The last piece of a robot arm presents its tool face, to ISO 9409-1-50-4-M6, 50 mm from the shoulder of the joint that turns it. That joint has a spigot 63 mm across and 10 mm long, with eight M3 radial threads in 45° steps from 22.5°, 4.35 mm from the shoulder, and a radial 4 mm pin, 2.5 mm proud and 4 mm from the shoulder, at 180°. A rubber ring 8 mm wide, on an 84 mm seat, hides the screws flush with the 89 mm skin. Inside go a 58 mm circuit board on three M3 posts (46 mm circle at 60°, 180° and 300°) and its wires, which need 24 mm beyond the spigot. A post also bonds the flange to protective earth. An M10 × 1 panel socket enters from the side at 117°, 17 mm from the shoulder. Tools weigh up to 10 kg, peak torque is 70 N m, and 500 a year are wanted.

Nearly every feature here is round and on one axis, so I turn it from 6061 bar, drill it from both faces and the side, and anodise it against wear from tool changes. The three post threads and the faces round them are masked and stay bare, since the film would cut the flange off from earth.

The standard fixes the front: a 63 mm pilot, a 31.5 mm recess 6 mm deep, four M6 on a 50 mm circle and a 6 mm pin hole. Behind it a 63 mm bore, 34 mm deep, receives the spigot and then the board. That leaves 16 mm of metal for M6 threads 9.5 mm long, and 10 mm under the recess.

The side wall is 13 mm thick, enough to thread the socket directly. Countersinks 4.5 mm from the mouth's face draw it onto the shoulder. A torque of 70 N m about the axis puts 2 × 70,000/(8 × 63) = 278 N on each M3 screw. The same moment across the axis, which the joint before can give, puts 4 × 70,000/(8 × 63) = 556 N on the worst one. A fine seam groove runs round the skin.

CAD program (CadQuery, mm):

```python
"""Tool flange."""

import cadquery as cq

KEY_FIT = 0.02
EDGE = 0.5  # lead-in chamfer
PITCHES = {3: 0.5, 6: 1}
TAP_DRILLS = {3: 2.5, 6: 5}
HEAD, HEAD_RIM, WELL = 5.6, 0.35, 6  # DIN 965: head, height of its rim; the well for it
RING_T = 2.5
STATIONS = 16  # places round a spigot, the first for its pin
RADIAL_PLAY = 0.6
KEY_D = 4
KEY_PROUD = 2.5
KEYWAY_L = 6.5
POST_STUD = 5
POST_ANGLE = 60

D, RING_W, SPIGOT_D = 89, 8, 63
RADIAL_SCREW, RADIAL_Z, LIP, SKIP = 3, 4.5, 3, 2
FLANGE_L, FLANGE_BODY, PILOT_D, TOOL_CIRCLE, RECESS_D, RECESS_L, PIN_D = 50, 43, 63, 50, 31.5, 6, 6
SEAM_Z, SEAM_W, SEAM_DEPTH = 21, 0.5, 0.3
FLANGE_ROOM = 34
TOOL_POST_CIRCLE = 46
TOOL_SOCKET_ANGLE = 117
TOOL_SOCKET_Z = 17


def tool_flange_body():
    seat = D - 2 * RING_T
    return (
        cq.Workplane("XZ")
        .polyline([
            (0, FLANGE_ROOM),
            (SPIGOT_D / 2, FLANGE_ROOM),
            (SPIGOT_D / 2, EDGE),
            (SPIGOT_D / 2 + EDGE, 0),
            (seat / 2, 0),
            (seat / 2, RING_W),
            (D / 2, RING_W),
            (D / 2, FLANGE_BODY - 1.5),
            (D / 2 - 1.5, FLANGE_BODY),
            (PILOT_D / 2, FLANGE_BODY),
            (PILOT_D / 2, FLANGE_L - EDGE),
            (PILOT_D / 2 - EDGE, FLANGE_L),
            (RECESS_D / 2 + EDGE, FLANGE_L),
            (RECESS_D / 2, FLANGE_L - EDGE),
            (RECESS_D / 2, FLANGE_L - RECESS_L),
            (0, FLANGE_L - RECESS_L),
        ])
        .close()
        .revolve(360, (0, 0, 0), (0, 1, 0))
    )


def seam():
    return (
        cq.Workplane("XY", origin=(0, 0, SEAM_Z))
        .circle(D / 2 + 0.5)
        .circle(D / 2 - SEAM_DEPTH)
        .extrude(SEAM_W)
    )


def keyway():
    """Slot for a clocking pin, on the -x side of the bore."""
    return (
        cq.Workplane("XY", origin=(-SPIGOT_D / 2, 0, 0))
        .slot2D(2 * KEY_PROUD + KEY_D + KEY_FIT, KEY_D + KEY_FIT)
        .extrude(KEYWAY_L)
    )


def mouth_hole():
    """Well under the ring of the mouth. The cones clamp the mouth on the spigot and draw its face against the shoulder"""
    seat = D / 2 - RING_T
    floor = SPIGOT_D / 2 + LIP - HEAD_RIM + (WELL - HEAD) / 2
    hole_r = (RADIAL_SCREW + RADIAL_PLAY) / 2
    return (
        cq.Workplane("XZ", origin=(0, 0, RADIAL_Z))
        .polyline([
            (floor - LIP - 0.5, 0),
            (floor - LIP - 0.5, hole_r),
            (floor - (WELL / 2 - hole_r), hole_r),
            (floor, WELL / 2),
            (seat + 1, WELL / 2),
            (seat + 1, 0),
        ])
        .close()
        .revolve(360, (0, 0, 0), (1, 0, 0))
    )


def tool_socket():
    face = cq.Workplane("YZ", origin=(D / 2 - 1, 0, TOOL_SOCKET_Z))
    return (
        face.circle(16 / 2).extrude(2)
        .union(face.circle(10 / 2).extrude(-13))
        .rotate((0, 0, 0), (0, 0, 1), TOOL_SOCKET_ANGLE)
    )


def make_tool_flange():
    flange = tool_flange_body().cut(seam()).cut(keyway())

    # tool screws and pin
    flange = (
        flange.copyWorkplane(cq.Workplane("XY", origin=(0, 0, FLANGE_L)))
        .polarArray(TOOL_CIRCLE / 2, 45, 360, 4)
        .cboreHole(TAP_DRILLS[6], 6, 9.5, 9.5 + 3 * PITCHES[6])
        .pushPoints([(0, TOOL_CIRCLE / 2)])
        .hole(PIN_D, 8)
    )

    # posts in the room under the flange
    ceiling = cq.Plane(origin=(0, 0, FLANGE_ROOM), xDir=(1, 0, 0), normal=(0, 0, -1))
    flange = (
        flange.copyWorkplane(cq.Workplane(ceiling))
        .polarArray(TOOL_POST_CIRCLE / 2, POST_ANGLE, 360, 3)
        .cboreHole(TAP_DRILLS[3], 3, POST_STUD + 1, POST_STUD + 1 + 3 * PITCHES[3])
    )

    well = mouth_hole()
    for k in range(1, STATIONS, SKIP):
        flange = flange.cut(well.rotate((0, 0, 0), (0, 0, 1), 360 * k / STATIONS))

    return flange.cut(tool_socket())


result = make_tool_flange()
```
